Inside a hollow boom two leads must stay up under the roof, clear of a lift ram that works below them. A guide block near the boom's pivot holds them there.

- The boom is open below and 32 mm wide inside, with flat walls and roof.
- Leads: one of 4 mm, 6.5 mm right of the middle, and one of 3 mm, 7 mm left of it. Both are laid in first; the block then goes in from below and closes over them.
- The leads slide a little as the boom moves, and must not chafe.
- Each wall has two countersunk holes for M3 screws, 12 and 21 mm below the roof. The screws are set with thread locker.
- No load beyond a tug on a lead.
- 150 a year.

Acetal suits both demands: leads slide on it without chafing, and thread locker doesn't crack it, as it can some other plastics. At 150 a year I mill it from plate, 8 mm thick.

The block is 31.8 mm wide, 0.1 mm short of each wall, so the side screws draw the walls onto it with hardly any bending. It ends 0.2 mm under the roof and reaches down 25 mm, past the lower screws. The top corners are chamfered by 1 mm to start it into the boom.

Two notches open toward the roof, 6 mm wide and 7 mm deep with round bottoms. Pushed up from below, the block takes each lead into its notch, and the roof closes it. Both leads have room to slide. Sharp edges on the block's front and back faces would chafe them as they do, so the notches' edges are rounded there by 1 mm.

Four M3 threads, 7 mm deep, come in from the sides. The upper pair passes about 3 mm below the notches.

CAD program (FreeCAD, mm):

```python
"""Cable bridge. Guides the leads of brush motor and camera under the boom's roof; x is across the boom, positive to the left of its middle, and y up, with the roof at y = 28."""

import FreeCAD as App
import Part
from FreeCAD import Vector

PITCH = {2.5: 0.45, 3: 0.5, 4: 0.7, 5: 0.8, 6: 1.0}
TUBE_L = 152
TUBE_X = 1
TUBE_Y = 64
BRUSH_GROMMET, GROMMETS = (23, -6.5), [(21, 7), (-14, 0), (TUBE_X + TUBE_L / 2, -TUBE_Y), (TUBE_X + TUBE_L / 2, TUBE_Y)]
BOOM_W = 40
BOOM_TOP = 32
BOOM_WALL = 4
BOOM_PLAY = 0.1
BRIDGE_T = 8
BRIDGE_SCREWS = (7, 16)
BRIDGE_LOW = 3
BRIDGE_NOTCH = (6, 7)
BRIDGE_NOTCH_R = 1  # on the edges that the leads slide over
HOOD_THREAD = 7
X = Vector(1, 0, 0)


def bore(d, depth, point, normal):
    return Part.makeCylinder(d / 2, depth, point, normal * -1)


def core_depth(d, depth):
    return depth + 2 * PITCH[d]


def tapped(d, depth, point, normal):
    """A blind thread, with the tap drill running on below it."""
    return bore(d, depth, point, normal).fuse(bore(d - PITCH[d], core_depth(d, depth), point, normal))


def notch(x):
    """A round-bottomed notch, open at the top."""
    r = BRIDGE_NOTCH[0] / 2
    low = BRIDGE_TOP - BRIDGE_NOTCH[1]
    z = -BRIDGE_T / 2
    left, right = Vector(x - r, low + r, z), Vector(x + r, low + r, z)
    arc = Part.Arc(left, Vector(x, low, z), right).toShape()
    sides = Part.makePolygon([right, Vector(x + r, BRIDGE_TOP + 1, z), Vector(x - r, BRIDGE_TOP + 1, z), left])
    return Part.Face(Part.Wire([arc] + sides.Edges)).extrude(Vector(0, 0, BRIDGE_T))


BOOM_INSIDE = BOOM_W - 2 * BOOM_WALL
BETWEEN_WALLS = BOOM_INSIDE - 2 * BOOM_PLAY
BRIDGE_TOP = BOOM_TOP - BOOM_WALL - 0.2

side = BETWEEN_WALLS / 2
outline = [
    (-side, BRIDGE_LOW),
    (side, BRIDGE_LOW),
    (side, BRIDGE_TOP - 1),
    (side - 1, BRIDGE_TOP),
    (-side + 1, BRIDGE_TOP),
    (-side, BRIDGE_TOP - 1),
    (-side, BRIDGE_LOW),
]
face = Part.Face(Part.makePolygon([Vector(x, y, -BRIDGE_T / 2) for x, y in outline]))
bridge = face.extrude(Vector(0, 0, BRIDGE_T))
for _, y in (BRUSH_GROMMET, GROMMETS[0]):
    bridge = bridge.cut(notch(y))

rims = [e for e in bridge.Edges if abs(e.CenterOfMass.z) > BRIDGE_T / 2 - 0.01]  # of the front and back faces
bridge = bridge.makeFillet(BRIDGE_NOTCH_R, [e for e in rims if BRIDGE_TOP - BRIDGE_NOTCH[1] < e.CenterOfMass.y < BRIDGE_TOP - 1])

for i in (-1, 1):
    for z in BRIDGE_SCREWS:
        bridge = bridge.cut(tapped(3, HOOD_THREAD, Vector(i * BETWEEN_WALLS / 2, z, 0), X * i))

result = bridge.removeSplitter()
Part.show(result)
```
